This cam sits on a 25 mm steel shaft and pushes a track's idler forward through the flat face of a 25 mm square bar, which lies parallel to the shaft and has to move from 25.5 to 55.5 mm from its axis. The push reaches 2 kN, a hand key must manage it with about 35 N m, and a clamp holds the setting afterwards. A roller's groove and the track's lugs leave a free radius of 59 mm around the shaft in a muddy space, and the yearly need is 50.

The bar must travel 30 mm within one turn, and the gentler the rise, the lighter the key. A plain eccentric would do all its lifting in half a turn. I use a snail of two half circles, radii 32 and 48 mm, with their centres 8 mm to either side of the shaft. Once its step is clear of the 25 mm bar, it rises from 25 to 56 mm over the rest of the turn, which covers the travel and stays inside the free radius.

The contact never lies more than 8 mm off the axis, so the push needs 2 kN x 8 mm = 16 N m. Friction at 0.15 on a reach of 48 mm adds 14, which makes 30 N m.

Arcs and one straight step are an easy laser cut in 12 mm S235 plate. The 25.3 mm bore slips over the shaft for welding; tumbling takes off the burr, and the welded pair is zinc plated.

The model, in CadQuery:

```python
"""Tension cam."""

import cadquery as cq

CAM_T = 12
CAM_RADII = (32, 48)
CAM_SHAFT = 25

CAM_THROW = (CAM_RADII[1] - CAM_RADII[0]) / 2

small, large = CAM_RADII
cam = (
    cq.Workplane("XY")
    .moveTo(CAM_THROW - small, 0)
    .threePointArc((CAM_THROW, -small), (CAM_THROW + small, 0))
    .threePointArc((-CAM_THROW, large), (-CAM_THROW - large, 0))
    .close()
    .moveTo(0, 0)
    .circle((CAM_SHAFT + 0.3) / 2)
    .extrude(CAM_T)
)

result = cam
```
